Design the supply terminal of a transformer: 361 A continuous, 900 a year. It connects a winding lead at the top to the installer's cable lug at the bottom, and should give off heat on the way.

Datum: the front face of an insulating bar, at mid-height. That bar is 50 high, and a second one is centred 326 lower. Each takes two M8 bolts, 12.5 above and below its middle.

The lead, 18 wide, comes from behind and ends 18 behind the datum face, with its underside 55 up. It comes in 16 degrees askew. Its end is centred 3 off the centre line on two of a transformer's three terminals, and 12 off to the other side on the third. It is welded on.

The lug needs a NEMA two-hole pad: 14.3 holes, 44.45 apart, in line. The enclosure floor is 723 down, and the lower hole must be at least 305 above it. A second lug, 24 wide for M10, bolts to the back between the bars.

Neighbouring live parts come within 41 of the centre line on both sides, but at the lead's height no nearer than 47. Keep 25 of air.

The neighbours leave 2 x (41 - 25) = 32 mm of width. In 8 mm 1350 aluminium that gives 256 mm², or 1.41 A/mm².

One long bar does the whole job: 486 mm high, laser-cut and bent once. Its length is useful, because it sheds heat before the cable lug. At the top it turns back 42 mm under the lead, which leaves about 24 mm of overlap for the weld. As the lead lies askew and off centre, up to 5 mm of its width hangs past the pad's edge; the rest lies on the pad and takes the weld. The lead then reaches 21 mm from the centre line, which leaves 47 - 21 = 26 mm of air.

The lug holes are 371 and 415 mm below the datum. The upper one is 20 mm under the lower bar's edge, and the lower one is 308 mm above the floor.

The M10 lug has its own 11 mm hole, 42 mm below the datum, so it is clamped metal to metal and not through the insulating bar. Its palm clears that bar by 5 mm.

The pad is tinned from its foot to the upper bolt holes. The top stays bare for welding.

The model, in build123d:

```python
"""Two hole pad, for the supply terminals H1 to H3.

The second lug ends a jumper from another winding. It has a bolt of its own below the upper bar, metal to metal.
"""

from build123d import *

SHEET = 2
BUS, BUS_R = 8, 12  # aluminium leads, links and pads
CLEARANCE_HOLE = {6: 8, 8: 9, 10: 11, 12: 13.5}
FOOT_H = 89
MOUNT_T = 10
BRACKET_H = 190
CLAMP_H = 115
COIL_H = 380
BLOCK_ROOM = 55
FLOOR_Z = FOOT_H + SHEET
BRACKET_Z = FLOOR_Z + MOUNT_T
FRAME_Z = BRACKET_Z + BRACKET_H
COIL_Z = FRAME_Z + CLAMP_H + BLOCK_ROOM
MID_Z, COIL_TOP = COIL_Z + COIL_H / 2, COIL_Z + COIL_H
LOW_RISE, LOW_REACH = 36, 42  # from the top of the coil to the top of the lead, and from the bar's front face back to the pad's rear end
BAR_PITCH = 326
BAR_Z = MID_Z + BAR_PITCH / 2
NEMA_HOLE, NEMA_PITCH, NEMA_END = 14.3, 44.45, 16  # NEMA CC 1 terminal pad
PAD_DROP, JUMPER_DROP = 45, 42  # from the middle of the lower bar to the first lug hole, and of the upper bar to a jumper's bolt
H_PAD_W = 32
NECK_DROP, PAD_BOLT_PITCH = 31, 25


def beside(path, distance):
    """The corners of a path that runs so far to the left of the given one."""
    points = [Vector(*point) for point in path]
    lefts = [Vector(a.Y - b.Y, b.X - a.X).normalized() for a, b in zip(points, points[1:])]
    return [point + (a + b) * distance / (1 + a.dot(b)) for point, a, b in zip(points, [lefts[0], *lefts], [*lefts, lefts[-1]])]


def bent_section(plane, path, thickness, radius):
    """Section of bent stock. The path runs along one face through the sharp corners, with the metal to its left."""
    near, far = beside(path, 0), beside(path, thickness)
    with BuildSketch(plane) as section:
        Polygon(*near, *reversed(far), align=None)
        for k in range(1, len(path) - 1):
            turns_left = (near[k] - near[k - 1]).cross(near[k + 1] - near[k]).Z > 0
            inside, outside = (far[k], near[k]) if turns_left else (near[k], far[k])
            fillet(section.vertices().sort_by_distance(inside)[0], radius)
            fillet(section.vertices().sort_by_distance(outside)[0], radius + thickness)
    return section.sketch


def pad_edge(y, neck_y, top, bottom):
    """One upright edge of a pad, from the top down. A pad with a neck steps over to it between the bars at 45 degrees; this one runs straight."""
    first, last, step = -NECK_DROP, NECK_DROP - BAR_PITCH, abs(neck_y - y)
    neck = [(y, first), (neck_y, first - step), (neck_y, last + step), (y, last)] if step else []
    return [(y, top), *neck, (y, bottom)]


width = H_PAD_W
neck = (-H_PAD_W / 2, H_PAD_W / 2)
columns = 1
lead_rise = LOW_RISE
reach = LOW_REACH
jumper = True

top, first_hole = COIL_TOP + lead_rise - BUS - BAR_Z, -BAR_PITCH - PAD_DROP
bottom = first_hole - NEMA_PITCH - NEMA_END
with BuildPart() as pad:
    extrude(bent_section(Plane.XZ, [(0, bottom), (0, top - BUS), (reach, top - BUS)], BUS, BUS_R), width, both=True)
    with BuildSketch(Plane.YZ):
        Polygon(*pad_edge(-width / 2, neck[0], top, bottom), *reversed(pad_edge(width / 2, neck[1], top, bottom)), align=None)
    extrude(amount=reach, both=True, mode=Mode.INTERSECT)
    with BuildSketch(Plane.YZ):
        with Locations((0, 0), (0, -BAR_PITCH)), GridLocations(0, PAD_BOLT_PITCH, 1, 2):
            Circle(CLEARANCE_HOLE[8] / 2)
        with Locations((0, first_hole - NEMA_PITCH / 2)), GridLocations(NEMA_PITCH, NEMA_PITCH, columns, 2):
            Circle(NEMA_HOLE / 2)
        if jumper:
            with Locations((0, -JUMPER_DROP)):
                Circle(CLEARANCE_HOLE[10] / 2)
    extrude(amount=-BUS, mode=Mode.SUBTRACT)

result = pad.part
```
